- Holds a cocked catapult carriage until a cord is pulled, and catches it again when it is pushed back.
- Datum: the pivot, a 6 mm pin, 14 mm above the rail's top. "Ahead" is the launch direction.
- It holds a steel roller, 16 mm across, centred 23 mm ahead and 1.5 mm down, which pulls forward with 825 N.
- Housing slot: 7 mm wide. Rail slot: 8 mm wide, from 50 mm ahead to 16 mm behind. The rail's top behind the slot is the closed stop.
- It may turn 25°, nose down, and must then clear the roller.
- A 6 mm safety pin crosses 20 mm behind and 6 mm down.
- A spring, 7.6 mm inside, pushes forward with 18 N, 28 mm down.
- The 3 mm cord pulls rearward 44 mm down; its pull should stay under 100 N.
- Rain and grit; 200 a year.

The roller's track is an arc of 31 mm radius, centred 1.5 mm below the pivot. The pull therefore has a small closing moment, 825 × 1.5 = 1.2 N·m, which costs only 28 N at the 44 mm lever. On a flat face, the pull itself would open the hook once it had turned about 4°.

Roller on track presses with about 680 MPa over the 6 mm thickness. So the hook is 420 stainless, laser-cut, with the track milled from the pivot hole, then hardened.

The tip stands 4 mm above the roller's centre. Turning 25° drops it by about 13 mm, just below the roller. A ramp ahead of the tip lets the returning carriage push the hook down.

A lever runs down through the rail to the cord's 4 mm hole. A small pip on it centres the spring. The tail lies on the rail as the closed stop, and carries a 6.8 mm hole, so the safety pin enters easily.

The part in OpenSCAD (millimetres):

```openscad
// Latch hook. The roller runs on an arc centred just under the pivot, so the pull holds the hook shut; the ramp lets the carriage back in.

$fn = 180;

CATCH_Z = 12.5;
CATCH_D = 16;
LATCH_Z = 14;
LATCH_NOSE = 31;
LATCH_T = 6;
LATCH_LEVER = 44;
LATCH_LEVER_W = 10;
LATCH_PIN_D = 6;
LATCH_TIP = 4;
LATCH_TIP_R = 1.5;
LATCH_RAMP = 13;
LATCH_DEPTH = 20;
LATCH_SPRING_Z = -14;
SAFETY_Y = 20;
SAFETY_Z = 8;
SAFETY_HOLE = 6.8;
LANYARD_HOLE = 4;
HOUSING_STEP = 28;

lever = LATCH_LEVER_W / 2;
nose = -LATCH_NOSE;
level = CATCH_Z - LATCH_Z;
pip = LATCH_SPRING_Z - LATCH_Z;
gullet = level - CATCH_D / 2 - 0.5;
tip = level + LATCH_TIP;
end = -LATCH_LEVER - LANYARD_HOLE;
gullet_r = 3;

// Directions from the track's centre to where its arc meets the two fillets
gullet_a = 180 + asin((level - gullet - gullet_r) / (LATCH_NOSE - gullet_r));
tip_a = 180 - asin((tip - LATCH_TIP_R - level) / (LATCH_NOSE + LATCH_TIP_R));

function polar(r, a) = r * [cos(a), sin(a)];
function xy(c) = [c[0], c[1]];
function unit(v) = v / norm(v);

// Points on an arc from angle a over sweep; skip leaves out points at both ends
function arc(centre, r, a, sweep, skip = 0) =
    let (n = max(2, ceil($fn * abs(sweep) / 360)))
    [for (i = [skip : n - skip]) centre + polar(r, a + sweep * i / n)];

// Arc of radius r in the corner p between its neighbours a and b
function corner(a, p, b, r) =
    let (
        u = unit(a - p),
        v = unit(b - p),
        half = acos(u * v) / 2,
        centre = p + unit(u + v) * r / sin(half),
        start = p + u * r / tan(half) - centre
    )
    arc(centre, r, atan2(start[1], start[0]), sign(cross(v, u)) * (180 - 2 * half));

// An outline from corners [u, v] or [u, v, radius]
function rounded(corners) =
    let (n = len(corners))
    [for (i = [0 : n - 1])
        let (c = corners[i])
        each len(c) > 2
            ? corner(xy(corners[(i + n - 1) % n]), xy(c), xy(corners[(i + 1) % n]), c[2])
            : [c]];

track = [0, level];

outline = concat(
    [
        [nose - LATCH_RAMP, gullet, 1],
        [nose - LATCH_RAMP, -LATCH_DEPTH, 5],
        [-lever, -LATCH_DEPTH, 4],
        [-lever, end, 4.5],
        [lever, end, 4.5],
        [lever, pip - 2],
        [lever + 4, pip - 2, 1],
        [lever + 4, pip + 2, 1],
        [lever, pip + 2],
        [lever, -LATCH_Z, 2],
        [HOUSING_STEP - 1, -LATCH_Z, 1],
        [HOUSING_STEP - 1, 3, 3],
        [4, 7, 10],
        [-7, 7, 5],
        [-12, gullet, 2]
    ],
    // Gullet, roller track and tip
    arc(track + polar(LATCH_NOSE - gullet_r, gullet_a), gullet_r, 270, gullet_a - 270),
    arc(track, LATCH_NOSE, gullet_a, tip_a - gullet_a, skip = 1),
    arc(track + polar(LATCH_NOSE + LATCH_TIP_R, tip_a), LATCH_TIP_R, tip_a - 180, 270 - tip_a),
    [[nose - 3, tip, 1]]
);

module hook() {
    rotate([90, 0, 90])
        linear_extrude(height = LATCH_T, center = true)
            difference() {
                polygon(rounded(outline));
                circle(d = LATCH_PIN_D + 0.2);
                translate([SAFETY_Y, SAFETY_Z - LATCH_Z])
                    circle(d = SAFETY_HOLE);
                translate([0, -LATCH_LEVER])
                    circle(d = LANYARD_HOLE);
            }
}

hook();
```
